The back of an elbow reducer needs a closure that also carries the outer end of its fast input shaft.

Measure from the back face of the reducer's flange, outwards. The flange is 79 mm across, with six M4 screws on a 71 mm circle. A register 48 mm across stands 1.4 mm out of it. The shaft carries a sealed ball bearing, 8 × 16 × 5 mm, which is already pressed onto it and starts at 1.5 mm. A belt pulley, 26 mm across, begins at 8 mm, and the screw heads must stay below that too.

The belt pulls sideways with about 100 N, at up to 3000 rpm. The reducer is full of grease, which must stay inside, and everything warms to 80 °C. Shaft and closure come out together for service. Yearly need: 200.

Register and bearing must share one axis, so I turn both in a 6061 disc. A 48 mm recess, 1.5 mm deep, fits over the register.

The bearing is already tight on its shaft. A second press fit would take up its play, so its seat is 16.02 mm and the ring is bedded in retaining compound. The seat is 5.2 mm deep, and a lip with a 13 mm hole stops the bearing from passing through.

The rim is 3 mm thick, so M4 heads end at 7 mm, 1 mm short of the pulley. The boss round the bearing is 24 mm across and ends at 7.5 mm. Between them the web is 3 mm thick, ample for 100 N.

A groove 1.5 mm wide and 0.75 mm deep in the joint face takes a 1 mm O-ring. It is squeezed by a quarter, and lies inside the screws, so no grease reaches their holes.

The model, in OpenSCAD:

```openscad
// J3 input cap.

$fn = 192;

CLEARANCE = 4.5;  // M4
HEAD_D = 7;
BOND = 0.02;
END_PLAY = 0.2;
LEAD_IN = 0.5;
B688 = [8, 16, 5];  // bore, outside, width
GEAR_FLANGE = 79;
GEAR_CIRCLE = 71;
GEAR_REAR = 48;
REGISTER = 1.5;
CAP_FLANGE = 3;
CAP_WEB = 4.5;
CAP_HEIGHT = 7.5;
O_RING = 1;
O_GROOVE = [1.5, 0.75];  // width, depth
eps = 0.01;

outside = B688[1];
width = B688[2];
step = GEAR_CIRCLE - HEAD_D - 1;
floor_z = REGISTER + width + END_PLAY;
// The middle of the O-ring and its groove.
o_ring_d = GEAR_REAR + 2 + O_RING;

function place(corner) = [corner[0] / 2, corner[1]];

function toward(p, q, distance) = p + (q - p) * distance / norm(q - p);

function chamfered(profile) =
    let (n = len(profile))
    [for (k = [0 : n - 1])
        let (c = profile[k], p = place(c))
        each (len(c) > 2
            ? [for (m = [k + n - 1, k + 1]) toward(p, place(profile[m % n]), c[2])]
            : [p])];

// Revolves corners [diameter, place along the axis, chamfer if any].
module turned(profile) {
    rotate_extrude()
        polygon(chamfered(profile));
}

module o_ring_groove() {
    turned([
        [o_ring_d - O_GROOVE[0], -eps],
        [o_ring_d + O_GROOVE[0], -eps],
        [o_ring_d + O_GROOVE[0], O_GROOVE[1]],
        [o_ring_d - O_GROOVE[0], O_GROOVE[1]]
    ]);
}

module flange_holes() {
    for (k = [0 : 5])
        rotate([0, 0, 60 * k])
            translate([GEAR_CIRCLE / 2, 0, -eps])
                cylinder(d = CLEARANCE, h = CAP_FLANGE + 2 * eps);
}

module cap() {
    difference() {
        turned([
            [GEAR_REAR, 0, 0.3],
            [GEAR_FLANGE, 0, 0.3],
            [GEAR_FLANGE, CAP_FLANGE, LEAD_IN],
            [step, CAP_FLANGE],
            [step, CAP_WEB, LEAD_IN],
            [outside + 8, CAP_WEB],
            [outside + 8, CAP_HEIGHT, LEAD_IN],
            [outside - 3, CAP_HEIGHT],
            [outside - 3, floor_z],
            [outside + BOND, floor_z],
            [outside + BOND, REGISTER, LEAD_IN],
            [GEAR_REAR, REGISTER]
        ]);
        o_ring_groove();
        flange_holes();
    }
}

cap();
```
